- Passes 200 A from the turning hinge piece of a drop-out fuse to its fixed bracket.
- Datum: the hinge axis, along y; x outward, z up.
- The turning piece has two round lobes, radius 7 mm, from 11 to 20 mm either side of the middle. Closed, their centres are at x −2.2, z −8.2. They turn away as the fuse opens.
- Each lobe needs about 90 N, directed so that it helps to turn the hinge open (in the sense that carries its top outward).
- Bracket: upright face at x −17, from z −73 to −41, with M8 bolts at z −63, y ±10. Its cheeks are 48 mm apart. In the middle an anvil 10 mm wide stands out from the face to x −4; its underside falls from z −49.5 at the face to −54.6 near its end.
- A steel spring strip, under the same bolts, backs this part on the side away from the lobes.
- A cable clamp with a 22 mm washer sits in the middle, centred at x −10, z −29, and swings out with the hinge.
- Outdoors, salt, no greasing. 3,000 a year.

The clamp in the middle splits the contact in two. A slot 24 mm wide clears its washer by 1 mm on each side and leaves two fingers of 11.5 mm on a common foot. Their outer edges stay 0.5 mm inside the cheeks. The slot runs down to z −52, which leaves about 1.5 mm under the bracket's anvil.

At 2.5 mm thick the fingers have 57 mm² together, or 3.5 A/mm² at 200 A. The 90 N acts about 35 mm from a finger's root. If the copper carried it alone, that would make 260 MPa, and plain copper would take a set. CuCr1Zr is strong enough to spring back and still conducts well. The steel strip behind carries part of the load.

Pressed down, the fingers rise at about 30° under the lobes. Their push then passes 6 mm beside the hinge axis, and 2 × 90 N × 6 mm gives about 1.1 Nm toward opening. They run at least 2 mm past the line of contact.

The model shows the fingers free. Bent to 30° they would only touch the lobes, and the 90 N would be missing. Copper and steel together give about 1 mm at the lobe under 90 N. The free fingers therefore stand 1 mm higher there, at 33°, and the closing lobes press them down. The steel strip's designer is asked to bend the strip to 33° too, so that it lies against the copper. At 30° it would carry nothing, and about 13 of the 90 N would be missing.

The strip is cut flat, bent once at 6 mm inside, over twice its thickness, and silvered.

The model, in FreeCAD:

```python
"""Contact fingers, drawn free; the closed lobes press them down by 1 mm."""

import FreeCAD as App
import Part
from FreeCAD import Vector
from math import cos, radians, sin, tan

M8_HOLE = 9
STRAP_T = 3
ARM_X = 400
HINGE_ARM_T = 8
HINGE_BAR_T = HINGE_ARM_T + STRAP_T
HINGE_BOLT_Z = 558
HINGE_BOLT_Y = 10
HINGE_X = 436
HINGE_Z = 621
BRACKET_T = 8
BRACKET_FOOT = -73
BRACKET_X = ARM_X + HINGE_BAR_T - HINGE_X
FINGER_IN, FINGER_OUT, FINGER_T, FINGER_R, FINGER_ANGLE, FINGER_ROOT, FINGER_PAST = 12, 23.5, 2.5, 6, 30, -52, 2
LOBE_R, LOBE_OFF = 7, 8.5  # the fingers press on lobes, which they help to turn open
FREE_ANGLE, FREE_RISE = 33, 1  # as bent; the lobes press the fingers down to about FINGER_ANGLE, with 90 N each


def polar(r, angle, about=(0, 0)):
    return about[0] + r * cos(radians(angle)), about[1] + r * sin(radians(angle))


def at(p):
    """The point (x, z) on the side face of the strip."""
    return Vector(p[0], -FINGER_OUT, p[1])


LOBE_AT = polar(LOBE_OFF, FINGER_ANGLE - 135)
t = FINGER_T

foot, touch = BRACKET_X + BRACKET_T, polar(LOBE_R - FREE_RISE, FREE_ANGLE - 90, LOBE_AT)
tip = polar(FINGER_PAST, FREE_ANGLE, touch)
corner_z = touch[1] - (touch[0] - foot) * tan(radians(FREE_ANGLE))

# Section of the bent strip, with both sides of the bend about one centre
outer_r = FINGER_R + t
bend = (foot + outer_r, corner_z - outer_r * tan(radians((90 - FREE_ANGLE) / 2)))
start, middle, end = FREE_ANGLE + 90, (FREE_ANGLE + 270) / 2, 180

near = [at(polar(outer_r, a, bend)) for a in (start, middle, end)]
far = [at(polar(FINGER_R, a, bend)) for a in (end, middle, start)]
near_tip, far_tip = at(tip), at(polar(t, FREE_ANGLE - 90, tip))
near_foot, far_foot = at((foot, BRACKET_FOOT)), at((foot + t, BRACKET_FOOT))

section = Part.Wire([
    Part.LineSegment(near_tip, near[0]).toShape(),
    Part.Arc(*near).toShape(),
    Part.LineSegment(near[2], near_foot).toShape(),
    Part.LineSegment(near_foot, far_foot).toShape(),
    Part.LineSegment(far_foot, far[0]).toShape(),
    Part.Arc(*far).toShape(),
    Part.LineSegment(far[2], far_tip).toShape(),
    Part.LineSegment(far_tip, near_tip).toShape(),
])
fingers = Part.Face(section).extrude(Vector(0, 2 * FINGER_OUT, 0))

# Gap between the fingers, rounded at the root
gap = Part.makeBox(-2 * foot, 2 * FINGER_IN, -FINGER_ROOT, Vector(foot, -FINGER_IN, FINGER_ROOT))
root_edges = [
    e for e in gap.Edges
    if abs(e.CenterOfMass.z - FINGER_ROOT) < 1e-6 and abs(abs(e.CenterOfMass.y) - FINGER_IN) < 1e-6
]
fingers = fingers.cut(gap.makeFillet(3, root_edges))

for s in (-1, 1):
    hole_at = Vector(foot - 1, s * HINGE_BOLT_Y, HINGE_BOLT_Z - HINGE_Z)
    fingers = fingers.cut(Part.makeCylinder(M8_HOLE / 2, t + 2, hole_at, Vector(1, 0, 0)))

result = fingers
Part.show(result)
```
